- Carries a rubber buffer that ends a torch carriage's travel across a gantry, and sets where the carriage stops.
- Datum: the gantry's middle. The end plate's inner face is at 798 mm, with a 6.6 mm hole for the fixing.
- Buffer: 25 mm across, 20 mm long, with an M6 thread in its steel end face. A crash squeezes it by 4.5 mm.
- The carriage is 104 mm wide, with a torch of 35 mm diameter on its centre line. The torch hangs beside a frame beam whose face is at 730 mm, and must never touch it. Its axis must still reach 705 mm, half the 1410 mm width of the cutting area.
- Crash load about 530 N, along the axis.
- A sensor's nut comes within 27 mm of the buffer's axis, and the edging of a cable window in the end plate within 14.5 mm.
- A drag chain on the carriage reaches 81 mm from the carriage's centre line toward one end plate, and must not touch it.
- Two per machine, 120 a year.

Length is the one size that matters. Without a post, the squeezed buffer would let the torch's side reach 798 − 52 − 20 + 4.5 + 17.5 = 748 mm, which is 18 mm into the beam. A 20 mm post leaves 2 mm even in a crash, and the torch's axis still reaches 706 mm. The drag chain then comes to 706 + 4.5 + 81 = 791.5 mm, 6.5 mm short of the end plate.

The post is a plain tube turned from aluminium 6061 bar and parted off. Its 24 mm outside supports nearly all of the buffer's 25 mm steel face and stays 2.5 mm clear of the cable window's edging, and further from the sensor. The 6.6 mm bore passes one M6 screw from outside the end plate into the buffer, so that screw clamps plate, post and buffer together and the post needs no thread of its own.

530 N on 418 mm² is 1.3 MPa, so strength decides nothing here.

The part in build123d (millimetres):

```python
"""Buffer post. Its axis is z, and its end at z = 0 seats on the end plate's inner face."""

import math
from build123d import *

CLEAR = {2: 2.3, 3: 3.4, 4: 4.5, 5: 5.5, 6: 6.6, 8: 9}  # clearance holes
STOP_D = 24
BUFFER_THREAD = 6
BUFFER_POST = 20  # length: keeps the torch off the frame beam, and the drag chain off the end plate


def outline(points, radius=0):
    """A polygon with rounded corners; a point's third number is a radius of its own."""
    face = Face(Wire.make_polygon([(p[0], p[1], 0) for p in points]))
    for p in points:
        if r := p[2] if len(p) > 2 else radius:
            face = face.fillet_2d(r, [min(face.vertices(), key=lambda v: math.dist(tuple(v)[:2], p[:2]))])
    return face if face.normal_at().Z > 0 else -face


def turned(points):
    """A solid of revolution about z from its section (r, z)."""
    with BuildPart(mode=Mode.PRIVATE) as piece:
        with BuildSketch(Plane.XZ):
            add(outline(points))
        revolve(axis=Axis.Z)
    return piece.part


def ring(inner, outer, low, high):
    return turned([(inner / 2, low), (outer / 2, low), (outer / 2, high), (inner / 2, high)])


with BuildPart() as piece:
    add(ring(CLEAR[BUFFER_THREAD], STOP_D, 0, BUFFER_POST))

result = piece.part
```
